Four toes meet in this part, and it joins them to a climbing robot's ankle. Datum: the point on the wall where the toes' lines cross; x runs forward, heights are from the wall.

- Toes: at 15° and 45° to each side. Each has a soft tab from 12 to 16.5 mm out, its top at 3.6 mm, with a 1.66 mm hole at 14.25 mm. Behind the toe's root, at 16.5 mm, the backing rises 2.6 mm more and needs support.
- A plate below presses the tabs up; it has 2.4 mm holes under theirs.
- Ankle: a soft sleeve from 4.8 to 10.2 mm high, 8.9 mm wide and round at x = 8, flaring to 11.4 mm at x = -2.5, where the limb enters.
- An M2 screw at x = 8 tightens on a 3 mm spacer whose top is at 11.5 mm.
- Toe wires arrive from behind in 1.2 mm sleeves and enter the toes 10.4 mm high.
- The foot carries 2.1 N along the wall.
- 20 a year.

The foot's pull splits into 2.1 / 4 = 0.5 N a toe. Each tab hangs on a 1.6 mm peg, which sees about 1 MPa if the pull acts 0.8 mm below its root. Over each tab a land stands 0.2 mm proud, so that the plate below squeezes the tab firmly.

The body is a low dome, cut flat at the heel where the limb comes in. Four seats reach out to 16.5 mm and rise behind the toes' roots to back them. A hood about 1.2 mm thick follows the ankle sleeve, which is bonded into it.

The screw's boss is sunk to 11.5 mm, level with the spacer's top, and its 3.2 mm hole clears the spacer. Tightening therefore loads the metal, and the hub carries only the squeeze of the tabs.

Four lugs hold the wire sleeves in sockets 3 mm deep, pointing 17° down toward the toes.

Sockets at three different headings and an undercut hood rule out simple milling. The hub is printed in resin, leaning back on its heel with the sole turned up, and the supports stand on heel, dome and lugs. On the sole their stubs would spoil the pegs, the 0.2 mm lands and the face that the plate meets.

CAD program (CadQuery, mm):

```python
"""Foot hub."""

import math
import cadquery as cq

GLUE, SOFT_GLUE = 0.1, 0.03  # bond line round a hard piece in its seat, and round a soft one, which gives
LEAD_IN = 0.3  # chamfer of pins and bores
M2_HEAD_ROOM = 4.6
FORELIMB_Z, FORELIMB_T = 6.0, 3.0
LINK_FLOOR = FORELIMB_Z + FORELIMB_T
TONGUE_W = 6.5
ANKLE_U = 43.0
GUIDE_D, GUIDE_SEAT, WIRE_HOLE = 1.2, 3.0, 0.8
FOOT_U, TOE_ANGLES = 35.0, (-45.0, -15.0, 15.0, 45.0)
ANKLE_X, ANKLE_WALL, HEEL_X = ANKLE_U - FOOT_U, 1.2, -2.5
ANKLE_GRIP = 0.1
ANKLE_YAW = 6.0
ANKLE_FLARE = (ANKLE_X - HEEL_X) * math.tan(math.radians(ANKLE_YAW)) + ANKLE_GRIP
SPACER = (3.0, 2.1)
SPACER_PLAY = 0.2
STALK_H = 1.9
PAD_T, CLOTH_T, BACKING_T = 0.6, 0.2, 0.9
CLOTH_Z = STALK_H + PAD_T
BACKING_Z = CLOTH_Z + CLOTH_T
SOLE_Z = BACKING_Z + BACKING_T
TOE_SEAT = 12.0
TOE_CLAMP = 16.5
TOE_PEG_R = (TOE_SEAT + TOE_CLAMP) / 2
TOE_PEG_D = 1.6
TOE_SQUEEZE = 0.2
SEGMENT_EDGE = 0.9
ROOT_BEAD = 2.6
HUB_TOP = 11.4
HUB_BOSS_TOP = 12.6
HUB_SCREW_Z = 11.5
PLATE_FLOOR = 1.5
GUIDE_LUGS = ((9.0, -10.0, -25.0), (12.2, -4.0, 0.0), (12.2, 4.0, 0.0), (9.0, 10.0, 25.0))  # x, y and heading of each mouth
GUIDE_LUG, GUIDE_LUG_Z, GUIDE_DIP = (4.0, 3.2, 7.0), 12.4, 17.0


def sin(degrees):
    return math.sin(math.radians(degrees))


def cos(degrees):
    return math.cos(math.radians(degrees))


def both_hands(points):
    """A closed outline from its half on the positive side of the second axis."""
    return [*points, *((-a, b) for a, b in reversed(points) if a)]


def tongue(grow):
    """What the forelimb's tongue sweeps inside the foot as it yaws, grown all round."""
    half, lean = TONGUE_W / 2 + grow, math.degrees(math.atan(ANKLE_FLARE / (ANKLE_X - HEEL_X)))
    heel_y = half / cos(lean) + ANKLE_FLARE
    x, y = ANKLE_X + half * sin(lean), half * cos(lean)
    return (
        cq.Workplane("XY", origin=(0, 0, FORELIMB_Z - grow))
        .moveTo(HEEL_X, -heel_y)
        .lineTo(x, -y)
        .threePointArc((ANKLE_X + half, 0), (x, y))
        .lineTo(HEEL_X, heel_y)
        .close()
        .extrude(FORELIMB_T + 2 * grow)
    )


def make_toe_seat():
    """The seat of a toe that points along x."""

    def section(half, top):
        return both_hands([(half, SOLE_Z), (half, SOLE_Z + SEGMENT_EDGE), (half - 0.8, top)])

    seat = (
        cq.Workplane("YZ", origin=(TOE_SEAT - 2, 0, 0))
        .polyline(section(2.5, 8.6))
        .close()
        .workplane(offset=TOE_CLAMP - TOE_SEAT + 2)
        .polyline(section(3.4, SOLE_Z + ROOT_BEAD))
        .close()
        .loft(ruled=True)
    )
    land = (
        cq.Workplane("XY", origin=(TOE_PEG_R, 0, SOLE_Z - TOE_SQUEEZE))
        .rect(TOE_CLAMP - TOE_SEAT - 1, 5)
        .extrude(TOE_SQUEEZE)
    )
    peg = (
        cq.Workplane("XY", origin=(TOE_PEG_R, 0, PLATE_FLOOR))
        .circle(TOE_PEG_D / 2)
        .extrude(SOLE_Z - PLATE_FLOOR)
        .faces("<Z")
        .chamfer(LEAD_IN)
    )
    return seat.union(land).union(peg)


def make_foot_hub():
    # heel
    sections = [
        cq.Workplane("XY", origin=(5.2, 0, z)).ellipse(a, b).val()
        for z, a, b in ((SOLE_Z, 9.6, 12.8), (5.5, 9.2, 12.4), (8.0, 7.8, 10.4), (9.6, 6.2, 7.6))
    ]
    part = cq.Workplane(obj=cq.Solid.makeLoft(sections)).intersect(
        cq.Workplane("XY", origin=(HEEL_X, 0, 0)).box(40, 40, 40, centered=(False, True, True))
    )

    # a seat for each toe: its end backs the root's bead, and under it a land and a peg hold the toe's tab
    toe_seat = make_toe_seat()
    for angle in TOE_ANGLES:
        part = part.union(toe_seat.rotate((0, 0, 0), (0, 0, 1), angle))

    # hood over the ankle, and the boss of its screw
    hood = tongue(HUB_TOP - LINK_FLOOR).faces(">Z").edges("not <X").fillet(1.4)
    boss = cq.Workplane("XY", origin=(ANKLE_X, 0, SOLE_Z)).circle(3.4).extrude(HUB_BOSS_TOP - SOLE_Z)
    part = part.union(hood).union(boss)

    # a lug with a socket for each guide sleeve
    length, width, depth = GUIDE_LUG
    for x, y, heading in GUIDE_LUGS:
        mouth = cq.Vector(x, y, GUIDE_LUG_Z)
        across = cq.Vector(-sin(heading), cos(heading), 0)
        along = cq.Vector(cos(heading) * cos(GUIDE_DIP), sin(heading) * cos(GUIDE_DIP), -sin(GUIDE_DIP))
        lug = (
            cq.Workplane(cq.Plane(mouth, across, along))
            .moveTo(-width / 2, -depth)
            .lineTo(width / 2, -depth)
            .lineTo(width / 2, 0)
            .threePointArc((0, width / 2), (-width / 2, 0))
            .close()
            .extrude(-length)
        )
        back = cq.Workplane(cq.Plane(mouth - along * length, across, along * -1))
        part = (
            part.union(lug)
            .copyWorkplane(back)
            .cboreHole(WIRE_HOLE, GUIDE_D + 2 * GLUE, GUIDE_SEAT, length + 1)
        )

    return (
        part.cut(tongue(ANKLE_WALL + SOFT_GLUE))
        .copyWorkplane(cq.Workplane("XY", origin=(ANKLE_X, 0, HUB_BOSS_TOP)))
        .cboreHole(SPACER[0] + SPACER_PLAY, M2_HEAD_ROOM, HUB_BOSS_TOP - HUB_SCREW_Z)
    )


result = make_foot_hub()
```
